The floating cable of our pool cleaner must not pull on its plug. Its strain relief ends in a hook of 5 mm round wire, and this part gives that hook something to hold on the machine's top.

It sits in a square pocket of the shell, 34 mm wide at its floor and about 3 mm deep. Take the middle of the pocket's floor as the datum, z up. The floor is 3 mm thick and has four 3.3 mm holes at x = ±9, y = ±9, open to 2.9 x 9.5 tapping screws from below. The wire hook passes through along x.

Staff sometimes haul the machine out by the cable, full of water: 220 N straight up. The part is handled daily and stays in chlorinated water and sun. Keep it under 30 mm above the pocket's floor, so that the cable cannot snag. 4,000 a year.

The job is an eye that carries 220 N and does not wear under a steel hook. Acetal is tough and slippery, and moulds in one piece. Plain acetal does not meet the brief, though: it chalks and turns brittle in the sun, and chlorine slowly attacks it. Order a UV-stabilised copolymer, and replace the hook as soon as its eye chalks or shows a crack.

The base is a 33 mm square cap, 9.5 mm high with a 2.2 mm skin, which fills the pocket and stands about 7 mm out of it. The eye stands 11 mm above it. Its opening is 12 mm wide at the foot and leaves 6 mm of height for the 5 mm wire. The bar over it is 5 mm high and about 4.6 mm thick. As a simple beam over 11 mm it sees 220 x 11 / 4 = 605 N mm, or 32 MPa.

The opening runs on down through the skin, so the mould's core reaches the eye from below and no slide is needed. Ribs lead from the eye's legs to the four screw bosses. The eye stands 3 mm off centre, so the nearer screws take 73 N each instead of 55.

The part in FreeCAD (millimetres):

```python
"""Cable hook. The eye that takes the floating cable's strain relief; z = 0 is the floor of its pocket."""

import math
import FreeCAD as App
import Part
from FreeCAD import Vector

DRAFT = 1
RIB_DRAFT = 0.6
SMALL_SCREW = (2.9, 9.5, 2.3, 3.3, 6.5)
HOOK_X, HOOK_SIDE, HOOK_FLOOR, HOOK_TOP, HOOK_EYE = -70, 33, 228.5, 238, 11
HOOK_SKIN, EYE_X, EYE_T, EYE_W, EYE_OPENING, EYE_BAR = 2.2, 3, 5.5, 27, 12, 5
HOOK_PITCH = 18
HOOK_SCREWS = [(HOOK_X + a * HOOK_PITCH / 2, b * HOOK_PITCH / 2) for a in (-1, 1) for b in (-1, 1)]


def tan(degrees):
    return math.tan(math.radians(degrees))


def boss(d, height, at, draft=RIB_DRAFT):
    """A drafted boss or recess at a point; a negative height hangs down."""
    return Part.makeCone(d / 2, d / 2 - abs(height) * tan(draft), abs(height), at, Vector(0, 0, 1 if height > 0 else -1))


def bore(d, depth, at):
    """A straight hole from a point; a negative depth goes down."""
    return Part.makeCylinder(d / 2, abs(depth), at, Vector(0, 0, 1 if depth > 0 else -1))


def rib(length, width, height, at, draft=RIB_DRAFT):
    """A drafted rib or slot at a point; a negative height hangs down."""
    less = abs(height) * tan(draft)
    x, z = length / 2, width / 2
    block = Part.makeWedge(-x, 0, -z, less - z, less - x, x, abs(height), z, z - less, x - less)
    block.rotate(Vector(0, 0, 0), Vector(1, 0, 0), 90 if height > 0 else -90)
    return block.translated(at)


def rounded_square(side, radius, z):
    """A square wire with round corners, centred on the z axis."""
    c = side / 2 - radius
    centres = [(c, c), (-c, c), (-c, -c), (c, -c)]
    arcs = [Part.makeCircle(radius, Vector(x, y, z), Vector(0, 0, 1), 90 * i, 90 * i + 90)
            for i, (x, y) in enumerate(centres)]
    edges = []
    for arc, following in zip(arcs, arcs[1:] + arcs[:1]):
        edges += [arc, Part.makeLine(arc.Vertexes[-1].Point, following.Vertexes[0].Point)]
    return Part.Wire(edges)


def fillet_top(shape, radius, z):
    """Round the two edges along x at height z."""
    edges = [e for e in shape.Edges if abs(e.CenterOfMass.z - z) < 0.01 and abs(e.CenterOfMass.y) > 1]
    return shape.makeFillet(radius, edges)


def hook_eye():
    """The eye's opening; it runs on through the plate, where the mould's core comes in."""
    x, z = EYE_X - EYE_T, HOOK_TOP - HOOK_FLOOR - HOOK_SKIN
    rise = HOOK_EYE + HOOK_SKIN - EYE_BAR
    low = EYE_OPENING / 2
    high = low - rise / tan(86)
    arch = Part.makePolygon([
        Vector(x, -low, z),
        Vector(x, low, z),
        Vector(x, high, z + rise),
        Vector(x, -high, z + rise),
        Vector(x, -low, z),
    ])
    eye = Part.Face(arch).extrude(Vector(2 * EYE_T, 0, 0))
    eye = fillet_top(eye, 4.5, z + rise)
    return eye.common(rib(EYE_T + 2 * HOOK_SKIN * tan(3), EYE_W, HOOK_EYE + HOOK_SKIN, Vector(EYE_X, 0, z), 3))


height, skin = HOOK_TOP - HOOK_FLOOR, HOOK_SKIN
less = height * tan(DRAFT)
hook = Part.makeLoft([
    rounded_square(HOOK_SIDE, 2.5, 0),
    rounded_square(HOOK_SIDE - 2 * less, 2.5 - less, height),
], True, True)
hook = hook.makeFillet(1, [e for e in hook.Edges if e.CenterOfMass.z > height - 0.01])
hook = hook.cut(rib(HOOK_SIDE - 2 * skin, HOOK_SIDE - 2 * skin, height - skin, Vector(0, 0, 0), DRAFT))

supports = [boss(SMALL_SCREW[4], skin - height, Vector(x - HOOK_X, y, height - skin)) for x, y in HOOK_SCREWS]
supports += [rib(HOOK_PITCH, 2, skin - height, Vector(0, s * HOOK_PITCH / 2, height - skin))
             for s in (-1, 1)]  # ribs from the eye's legs to the screws
hook = hook.fuse(supports).removeSplitter()
hook = hook.cut([bore(SMALL_SCREW[2], 7.6, Vector(x - HOOK_X, y, 0)) for x, y in HOOK_SCREWS])

eye = rib(EYE_T, EYE_W, HOOK_EYE, Vector(EYE_X, 0, height), 3)
eye = fillet_top(eye, 8, height + HOOK_EYE)
hook = hook.fuse(eye).removeSplitter()
hook = hook.cut(hook_eye()).removeSplitter()

result = hook
Part.show(result)
```
